On a tracked robot with a jointed spine, the track's upper and lower runs must be kept off the spine and what it carries. This part does that at the end of a cross arm.

Heights are from the spine's axis. The arm's end face is 33 mm from the middle plane, 14 mm wide, and reaches from -8 to 0. A tenon of 9 by 5.5 mm stands 1.9 mm out of it, centred at -5.25, with a 2.45 mm hole down its middle.

The track's inner face has a solid strip from 31.5 to 39.5 mm off the middle plane. Pins stand 4.5 mm out of that face; on the upper run they keep within 14.3 mm of the middle plane. Battery cells, with ties round them, lie on the spine from 14.8 mm off that plane outward. The cells reach up to 18.2, as far as 25.5 mm along the spine from the arm's middle, and the ties up to 19.2, as far as 16.3 mm. With the spine straight the runs pass at 31.7 above and below, and should not touch. The next support is 60 mm away and tilts by up to 22 degrees.

Each one may carry 13 N while links slide past. Dry use, 22 a year.

The height comes from two limits. A run resting on the part must stay above cells that reach 18.2 mm and ties that reach 19.2 mm, while its pins pass beside them, so the top must be over 19.2 mm. It must also stay below 31.7 mm to clear a straight track. I choose 24 mm above and below, 48 mm in all, which leaves 4.8 mm over the ties. Where the next support tilts down by 22 degrees, the run slopes by 11: from 24.6 mm over the arm's middle it falls to 24.6 - 25.5 x tan 11° = 19.6 mm at the cells' end, still 1.4 mm above them.

Each end is an elliptical shoe 26 mm long, so that a link's edge rides up onto it and does not catch. The neck between them is 14.5 mm wide, with 5 mm fillets. The plate is 5 mm thick and runs on the 8 mm solid strip.

A pocket 2 mm deep, with 0.1 mm of room a side, fits over the tenon and stops the part from turning. One 2.9 mm tapping screw then holds it. Friction of about 4 N at the shoe bends the neck with less than 1 MPa, so PETG is ample. The part prints flat on its outer face without support.

The part in OpenSCAD (millimetres):

```openscad
// Side support. Keeps the runs off the spine. y is the height from the spine's axis; z = 0 is its inner face, and z points outward.

$fn = 96;

PUSH = 0.1;
ST29_CLEAR = 3.2;
SPINE_R = 8;
TENON_W = 9;
TENON_H = 5.5;
TENON_L = 2;
TENON_Z = TENON_H / 2 - SPINE_R;
SUPPORT_T = 5;
SUPPORT_H = 48;
NECK_W = 14.5;
SHOE_W = 26;
SHOE_H = 10;
FLARE_R = 5;
eps = 0.01;

// A neck with a flared shoe at each end.
module post_outline(height) {
    offset(r = -FLARE_R) offset(delta = FLARE_R) {
        square([NECK_W, height - SHOE_H], center = true);
        for (side = [-1, 1])
            translate([0, side * (height - SHOE_H) / 2])
                scale([1, SHOE_H / SHOE_W])
                    circle(d = SHOE_W);
    }
}

module support() {
    difference() {
        linear_extrude(SUPPORT_T)
            post_outline(SUPPORT_H);
        translate([0, TENON_Z, 0]) {
            translate([-TENON_W / 2 - PUSH, -TENON_H / 2 - PUSH, -eps])
                cube([TENON_W + 2 * PUSH, TENON_H + 2 * PUSH, TENON_L + eps]);
            translate([0, 0, -eps])
                cylinder(d = ST29_CLEAR, h = SUPPORT_T + 2 * eps);
        }
    }
}

support();
```
